Design the screw that holds two plates together as the cutter of a hand plane. Its head also limits how far the cutter can travel. Datum: the lower plate's underside.

- Lower plate: 2.8 mm thick, with a 10 mm slot that opens into a 14.6 mm eye. The head must pass the eye and hold on the slot.
- Upper plate: 2 mm thick, tapped M6 x 0.75 right through.
- Below, the head lies in a recess 2.6 mm deep, 17 mm long and 16 mm wide with round ends. It must meet these ends after 1.5 mm each way, and never touch the floor.
- Above the upper plate there are 2.7 mm of free room.
- Side load on the head at the stop: up to 410 N.
- Eased and tightened with a screwdriver at every sharpening.
- 500 a year.

The recess sets the head. With 17 mm between its ends and 1.5 mm of travel each way, it must be 14 mm across. That passes the 14.6 mm eye and bears on 2 mm at each side of the slot. At 2.3 mm thick it stays 0.3 mm off the recess floor.

The screw is 6.3 mm long under the head. It passes both plates, 4.8 mm together, and stands 1.5 mm proud, so the full 2 mm of thread is used and the end stays within the free room. A 1.5 mm neck under the head gives the threading tool its run-out and lies inside the lower plate, where no thread is needed.

It is turned from free-cutting steel bar and blackened. Steel suits a short fine thread that is worked at every sharpening. The driver slot is 1.5 mm wide and 1.2 mm deep, and leaves 1.1 mm of head beneath it.

CAD program (FreeCAD, mm):

```python
"""Chipbreaker screw, drawn upside down: z = 0 is the lower plate's underside, the head stands above it and the plates lie below."""

import FreeCAD as App
import Part
from FreeCAD import Vector

BREAKER_SCREW_D = 6
BREAKER_PITCH = 0.75
BREAKER_SCREW_L = 6.3
BREAKER_HEAD_D, BREAKER_HEAD_T, BREAKER_NECK = 14, 2.3, 1.5
DRIVE_W = 1.5
DRIVE_DEPTH = 1.2
CHAMFER = 0.4

r, head, neck, c = BREAKER_SCREW_D / 2, BREAKER_HEAD_D / 2, BREAKER_SCREW_D / 2 - 0.7 * BREAKER_PITCH, CHAMFER

profile = Part.makePolygon([
    Vector(0, 0, -BREAKER_SCREW_L),
    Vector(r - 0.6, 0, -BREAKER_SCREW_L),
    Vector(r, 0, 0.6 - BREAKER_SCREW_L),
    Vector(r, 0, -BREAKER_NECK),
    Vector(neck, 0, -BREAKER_NECK),
    Vector(neck, 0, 0),
    Vector(head, 0, 0),
    Vector(head, 0, BREAKER_HEAD_T - c),
    Vector(head - c, 0, BREAKER_HEAD_T),
    Vector(0, 0, BREAKER_HEAD_T),
    Vector(0, 0, -BREAKER_SCREW_L),
])
piece = Part.Face(profile).revolve(Vector(0, 0, 0), Vector(0, 0, 1), 360)

slot = Part.makeBox(20, DRIVE_W, 2 * DRIVE_DEPTH, Vector(-10, -DRIVE_W / 2, BREAKER_HEAD_T - DRIVE_DEPTH))

result = piece.cut(slot)
Part.show(result)
```
